Loose cables lie round the end of a motor shaft that spins at 4,340 rpm, and this part keeps them off it. It goes on the fixed body of a resolver, a cylinder of 50.4 mm; take that body's rear end face as datum, where the edge is rounded to 1.5 mm. The shaft's end stands 8 mm behind it, with a nut 21 mm across. The ceiling of the surrounding cover is 11 mm behind it. Screw heads round the resolver begin 9 mm in front of the datum, at a radius of 28.7 mm. The resolver's own leads leave its side from 6 mm in front of the datum. It is fitted once the resolver has been set and must stay on through vibration at up to 115 C. Provide for 3,000 a year.

With 8 mm taken by the shaft and 11 mm in all, the end wall has 3 mm to share. I give 1 mm of air to the shaft, 1.5 mm of wall, and 0.5 mm to the ceiling.

That thin a wall at 115 C beside live cables suits PBT with 30 percent glass, in a flame-retardant grade. It is injection moulded and parted at its rim.

The skirt reaches 5 mm down the resolver, with a bore of 50.7 mm, so it slips on over 0.15 mm of play that a bead of silicone fills. It ends 1 mm short of the resolver's leads and 4 mm short of the screw heads. A flared mouth guides it on.

Above the skirt the wall steps in by 2.4 mm. The step lands on the resolver's end face inside its rounded edge, which sets the height without measuring. The bore there is still 45.9 mm, far clear of the nut. Rounded outer corners let cables slide past.

The model, in build123d:

```python
"""Resolver cap. It keeps the harness off the shaft's end and its nut, and is bonded on once the resolver is set.

The origin lies in the cap's rim, with Z toward the rear, so the resolver's end face lies at z = 5. Names that
start with Z_ are stations along the motor.
"""

from build123d import *

Z_SHAFT_END = 274
RESOLVER_D = 52.4
Z_RESOLVER, RESOLVER_L = 241, 26
CAP_WALL, CAP_GRIP, CAP_PLAY, CAP_STEP, CAP_ROOM = 1.5, 5, 0.3, 2.4, 1


def half_section(points):
    """The section to revolve about Z, from corners (r, z) or (r, z, fillet)."""
    with BuildSketch(Plane.XZ) as section:
        Polygon(*[p[:2] for p in points], align=None)
        for r, z, radius in (p for p in points if len(p) == 3):
            fillet(section.vertices().sort_by_distance((r, z, 0))[0], radius)
    return section.sketch


Z_CAP = Z_RESOLVER + RESOLVER_L - 1 - CAP_GRIP
CAP_BORE_R, CAP_DEPTH = (RESOLVER_D - 2 + CAP_PLAY) / 2, Z_SHAFT_END + CAP_ROOM - Z_CAP
CAP_INSIDE = [(CAP_BORE_R + 0.4, 0), (CAP_BORE_R, 2), (CAP_BORE_R, CAP_GRIP), (CAP_BORE_R - CAP_STEP, CAP_GRIP), (CAP_BORE_R - CAP_STEP - 0.3, CAP_DEPTH, 1), (0, CAP_DEPTH)]

r, top = CAP_BORE_R + CAP_WALL, CAP_DEPTH + CAP_WALL
outside = [(0, top), (r - CAP_STEP - 0.3, top, 2.5), (r - CAP_STEP, CAP_GRIP + CAP_WALL, 0.5), (r, CAP_GRIP + CAP_WALL, 0.8), (r + 0.2, 0)]
with BuildPart() as cap:
    revolve(half_section([*CAP_INSIDE, *outside]), Axis.Z)

result = cap.part
```
